A lifting plate hangs its load on three turning screws. Each screw runs in a housing below the plate, which is the part wanted here.

Measured down from the plate's underside, on the screw's axis:

- Plate: a 56 bore for centring, at least 6 deep. Six M6 screws on a 69 circle come from above and reach 13.5 below the underside.
- Two taper roller bearings with cups 52 across and 13 wide. The upper cup's back rests at 19, facing up; the lower one's at 55, facing down.
- A 38 locknut above the upper bearing is tightened from the top.
- A lip seal, 52 across and 7 high, ends at 81.
- Other screw heads come as near as 57 to the axis.
- Load: 12 kN down or 1.4 kN up, 500 N sideways.
- Dusty halls, 0 to 40 °C. 900 a year.

The sleeve is a turned tube with one shoulder ring between the bearings. That ring is 36 long with a 44 bore. The lower cup bears on its underside and takes the load; the upper cup bears on top and takes the pull. The cup's back has a corner radius of 1, so it bears from 44 to 50 across. At 12 kN the shoulder sees 12,000 / 443 mm² = 27 MPa, which 6061-T6 carries easily at a third of steel's weight.

Both seats are open to their ends at full diameter, 0.04 under the cups for a press fit. Each is turned in its own chucking, the lower one also holds the seal, and the locknut can be reached from above.

The outside is 82. This leaves 3.5 mm outside the M6 threads, which stand 5.5 mm from the bearing bore, and stays clear of the nearby screw heads. Threads are 16 deep. A spigot of 55.9 by 6 centres the sleeve in the plate, and the broad face around it carries the load, so the screws only hold the 1.4 kN pull and side loads.

The part in CadQuery (millimetres):

```python
"""Sleeve. Its lower end lies on z = 0, and z points up: the plate's underside is at z = SLEEVE_L = 81."""

import cadquery as cq

CARRIER_PLAY = 0.1
SEAT_PRESS = 0.04  # off the seats of the taper cups in aluminium
LEAD_IN = 0.5
PITCH = {4: 0.7, 5: 0.8, 6: 1, 8: 1.25}
TAP_DRILL = {4: 3.3, 5: 4.2, 6: 5, 8: 6.8}
CARRIER_Z = 256
PAD_T = 9
PAD_Z = CARRIER_Z - PAD_T
SLEEVE_D, SLEEVE_Z = 82, 166
SLEEVE_L = PAD_Z - SLEEVE_Z
SPIGOT_D, SPIGOT_H = 56, 6  # the plate's bore, and the spigot's height
SLEEVE_BOLT_R, SLEEVE_BOLTS, SLEEVE_TAP = 34.5, 6, 16
LOWER_SEAT, UPPER_SEAT, SLEEVE_WAIST = 26, 62, 44  # shoulders for the two cups
TAPER_OD = 52


def chamfered(rows):
    """Rows (diameter, z) or (diameter, z, chamfer) of a closed section, as points (radius, z)."""
    corners, points = [cq.Vector(row[0] / 2, row[1]) for row in rows], []
    for k, row in enumerate(rows):
        if len(row) > 2:
            points += [corners[k] + (corners[(k + step) % len(rows)] - corners[k]).normalized() * row[2] for step in (-1, 1)]
        else:
            points.append(corners[k])
    return [(p.x, p.y) for p in points]


def drilled_deep(size, tapped):
    """Depth of the tap drill under a blind thread."""
    return tapped + 3 * PITCH[size]


SLEEVE_OUTSIDE = [(SLEEVE_D, 0, 1.5), (SLEEVE_D, SLEEVE_L, LEAD_IN), (SPIGOT_D - CARRIER_PLAY, SLEEVE_L), (SPIGOT_D - CARRIER_PLAY, SLEEVE_L + SPIGOT_H, LEAD_IN)]
CUP_SEAT_D = TAPER_OD - SEAT_PRESS
SLEEVE_INSIDE = [(CUP_SEAT_D, SLEEVE_L + SPIGOT_H, LEAD_IN), (CUP_SEAT_D, UPPER_SEAT), (SLEEVE_WAIST, UPPER_SEAT), (SLEEVE_WAIST, LOWER_SEAT), (CUP_SEAT_D, LOWER_SEAT), (CUP_SEAT_D, 0, LEAD_IN)]

sleeve = (
    cq.Workplane("XZ")
    .polyline(chamfered(SLEEVE_OUTSIDE + SLEEVE_INSIDE))
    .close()
    .revolve(360, (0, 0, 0), (0, 1, 0))
    .copyWorkplane(cq.Workplane("XY", origin=(0, 0, SLEEVE_L)))
    .polarArray(SLEEVE_BOLT_R, 30, 360, SLEEVE_BOLTS)
    .cboreHole(TAP_DRILL[6], 6, SLEEVE_TAP, drilled_deep(6, SLEEVE_TAP))
)

result = sleeve
```
